- Small cover on the rear panel of an oven. Behind it a 250 ml glass bottle collects solvent, in a closed sheet pocket.
- Datum: centre of the panel's opening, which is 172 mm wide and 152 mm high with 10 mm corners.
- The panel is flat 1 mm sheet, with captive M6 nuts at 98 mm to the left and right, level with the centre.
- The bottle's axis is in line with the centre, 90 mm behind the panel. Its base is 57 mm below the centre, and its straight wall, 70 mm across, ends 33 mm above.
- The operator must see the level without opening anything, and must not be able to put a finger through.
- It comes off whenever the bottle is emptied. No load; room air, with an occasional splash of NMP.
- 120 a year.

The cover only has to close an opening and show a level, so it is a flat plate of 1 mm stainless steel 304, cut by laser and left uncoated. Powder-coated DC01, as on a casing part, does not suit the place: NMP strips paint, so splashes from the bottle would soften the coat and leave the steel to rust. At 220 x 200 mm it laps the opening by 24 mm all round, which leaves room for the screws beside the opening.

Two M6 screws at mid-height are enough for a plate without load, and quick to undo each time the bottle is emptied. Their 8 mm holes give 1 mm of play all round, so the plate goes on without having to be lined up exactly.

An upright slot, 90 x 8 mm, shows the bottle. It starts 15 mm above the bottle's base and runs past the end of its straight wall, so an almost full bottle is seen in time. A finger does not pass 8 mm. I left the slot without a window, which would need sealing and could cloud from solvent.

The model, in CadQuery:

```python
"""Trap hatch. Opens on the bottle's pocket and nothing else; the slot shows the bottle's level."""

import cadquery as cq

ROOMY = {4: 5.5, 5: 6.5, 6: 8}
SKIN = 1  # stainless steel 304, uncoated, as NMP strips paint
TRAP_HATCH_X, TRAP_HATCH_Z, TRAP_HATCH_LAP, SIGHT_SLOT = (-265, -45), (330, 530), 24, (90, 8)  # in the rear panel
PLATE_T = 3  # the plate between header and shell, above the bottle
TAKE_OFF_X = -155
TAKE_OFF_Z = 850
SHELL_LENGTH = 260
COLLAR_H = 70
POT_H = 28
POT_BOSS = (58, 16)
POT_SOCKET = 19
BOTTLE_GASKET = 2
BOTTLE_H = 120
BOTTLE_NECK = 18
FLANGE_T = 10
LID_T = 4
SIDES = (-1, 1)


def middle(ends):
    return (ends[0] + ends[1]) / 2


def extent(ends):
    return ends[1] - ends[0]


TRAP_HATCH_SCREWS = [(s * (extent(TRAP_HATCH_X) - TRAP_HATCH_LAP) / 2, 0) for s in SIDES]

# Heights in the machine, from the header down to the bottle
HEADER = TAKE_OFF_Z - COLLAR_H / 2
SHELL = HEADER - PLATE_T - SHELL_LENGTH
SUMP = SHELL - LID_T
POT = SUMP - FLANGE_T
BOTTLE = POT + POT_SOCKET - POT_H - POT_BOSS[1] - BOTTLE_GASKET - BOTTLE_NECK

SLOT_CENTRE = (middle(TRAP_HATCH_X) - TAKE_OFF_X, BOTTLE - BOTTLE_H / 2 - middle(TRAP_HATCH_Z))

hatch = (
    cq.Workplane("XY")
    .rect(extent(TRAP_HATCH_X), extent(TRAP_HATCH_Z))
    .extrude(SKIN)
    .edges("|Z")
    .fillet(8)
    .faces(">Z")
    .workplane(origin=(0, 0, 0))
    .pushPoints([SLOT_CENTRE])
    .slot2D(*SIGHT_SLOT, angle=90)
    .cutThruAll()
    .pushPoints(TRAP_HATCH_SCREWS)
    .hole(ROOMY[6])
)

result = hatch
```
